Removable panels close the sides of a fan-cooled indoor cabinet. Datum: y from the door face, z from the floor, depth outward from the frame's side; mm.

- Opening: y 112 to 464, z 170 to 2,030.
- M5 threads in the frame at y 100 and 480, z 180, 1,100 and 2,020. The frame is welded, so allow for error.
- A steel spacer, 16 across and as long as the panel is deep inside, is welded behind each screw hole, so that the screw can't dent the sheet.
- Screw heads, 10.5 across and 3.3 high, stand on the frame at y 497, z 300, 1,100 and 1,900. Cover them.
- Flanges inside end at depth 3.5. Leave them about 2, so that air can't slip past the equipment.
- Air enters below z 377 and leaves above z 1,820, through at least 70 cm² each. No other openings.
- A bonded screen, 384 × 104, behind each vent keeps probes out.
- 400 panels a year, left and right alike.

The panel is a shallow pan of 1.5 mm steel sheet, punched, folded on four sides and powder coated. At 430 × 1,900 mm it laps the frame all round, and its rear edge at y 505 takes in the screw heads.

Its rim is 7 mm deep, which leaves 5.5 mm inside. That clears the heads by 2.2 mm and the inner flanges by 2 mm. A deeper pan would open a way for air round the equipment.

Each vent has two rows of 28 slots, 33 × 4 mm. A slot opens 129 mm², so 56 of them give 72 cm². They slant at 45° and stand 12.5 mm apart, with 4.8 mm of steel between. Both vents fit in front of their screens, and the sheet between them is unbroken, so air must rise through the equipment.

The six screw holes are 6 mm for M5, which allows half a millimetre of frame error each way. Holes and vents are symmetrical, so one panel fits either side.

CAD program (build123d, mm):

```python
"""Side panel.

The origin is the middle of its outer face: y 290, z 1,100 and depth 7 in the brief.
Here x runs level along the cabinet's side, y up and z outward.
"""

from itertools import pairwise
from build123d import *

UP = (0, 0, 1)
BACK = (0, 1, 0)
RIGHT = (1, 0, 0)
CUT = Mode.SUBTRACT
SKIN = 1.5
BEND_RADII = {SKIN: 2}
SILL_TOP, HEAD_UNDER = 150, 2050
SLOT = (33, 4)
SIDE_SLOTS, SIDE_SLOT_PITCH, SIDE_SLOT_ANGLE = 28, 12.5, 135
SIDE_VENTS, SIDE_ROW_PITCH = (-835, 835), 56  # inlet and outlet, from the panel's middle; two rows each
PANEL_PROUD = 7
PANEL_HOLE = 6
SIDE_PANEL = (430, HEAD_UNDER - SILL_TOP)
SIDE_SCREW_U, SIDE_SCREW_VS = 190, (-920, 0, 920)
SIDE_SCREWS = [(s * SIDE_SCREW_U, v) for s in (-1, 1) for v in SIDE_SCREW_VS]


def spread(count, pitch, middle=0):
    return [middle + pitch * (k - (count - 1) / 2) for k in range(count)]


def grid(us, vs):
    return [(u, v) for u in us for v in vs]


def pads(wide, high, z0, z1, points=((0, 0),), mode=Mode.ADD):
    with Locations(*[(x, y, (z0 + z1) / 2) for x, y in points]):
        Box(wide, high, abs(z1 - z0), mode=mode)


def rounds(d, z0, z1, points=((0, 0),), mode=Mode.ADD):
    with Locations(*[(x, y, (z0 + z1) / 2) for x, y in points]):
        Cylinder(d / 2, abs(z1 - z0), mode=mode)


def along(axis, section, start, end, mode=Mode.ADD):
    """Extrudes a section drawn in (y, z), (x, z) or (x, y) along x, y or z."""
    plane, way = {"x": (Plane.YZ.offset(start), RIGHT), "y": (Plane.XZ.offset(-start), BACK), "z": (Plane.XY.offset(start), UP)}[axis]
    extrude(plane * section, amount=end - start, dir=way, mode=mode)


def slots(size, points, angle=0):
    with BuildSketch() as sketch:
        with Locations(*points):
            SlotOverall(*size, rotation=angle)
    return sketch.sketch


def folded(t, *corners):
    """The section of sheet folded square at each corner; the metal lies to the left of the way."""
    face, radius = [Vector(*corner) for corner in corners], BEND_RADII.get(t, t)
    lefts = [Vector(UP).cross(b - a).normalized() * t for a, b in pairwise(face)]
    other = [face[0] + lefts[0], *[p + m + n for p, m, n in zip(face[1:], lefts, lefts[1:])], face[-1] + lefts[-1]]
    with BuildSketch() as sketch:
        Polygon(*face, *other[::-1], align=None)
        for p, q, m, n in zip(face[1:], other[1:], lefts, lefts[1:]):
            outer, inner = (p, q) if m.cross(n).Z > 0 else (q, p)
            fillet(sketch.vertices().sort_by_distance(outer)[0], radius + t)
            fillet(sketch.vertices().sort_by_distance(inner)[0], radius)
    return sketch.sketch


def pan(wide, high, deep):
    """A skin panel with its face on z = 0 and four flanges toward -z that lap at the corners."""
    x, y, bend, lap = wide / 2, high / 2, BEND_RADII[SKIN] + SKIN, SKIN + 0.2
    along("y", folded(SKIN, (x, -deep), (x, 0), (-x, 0), (-x, -deep)), bend - y, y - bend)
    along("x", folded(SKIN, (y, -deep), (y, 0), (-y, 0), (-y, -deep)), bend - x, x - bend)
    pads(SKIN, high, -deep, -bend, grid(spread(2, wide - SKIN), [0]))
    pads(wide - 2 * lap, SKIN, -deep, -bend, grid([0], spread(2, high - SKIN)))


with BuildPart() as part:
    pan(*SIDE_PANEL, PANEL_PROUD)
    rows = [v for middle in SIDE_VENTS for v in spread(2, SIDE_ROW_PITCH, middle)]
    along("z", slots(SLOT, grid(spread(SIDE_SLOTS, SIDE_SLOT_PITCH), rows), SIDE_SLOT_ANGLE), -SKIN, 0, CUT)
    rounds(PANEL_HOLE, -SKIN, 0, SIDE_SCREWS, CUT)

result = part.part
```
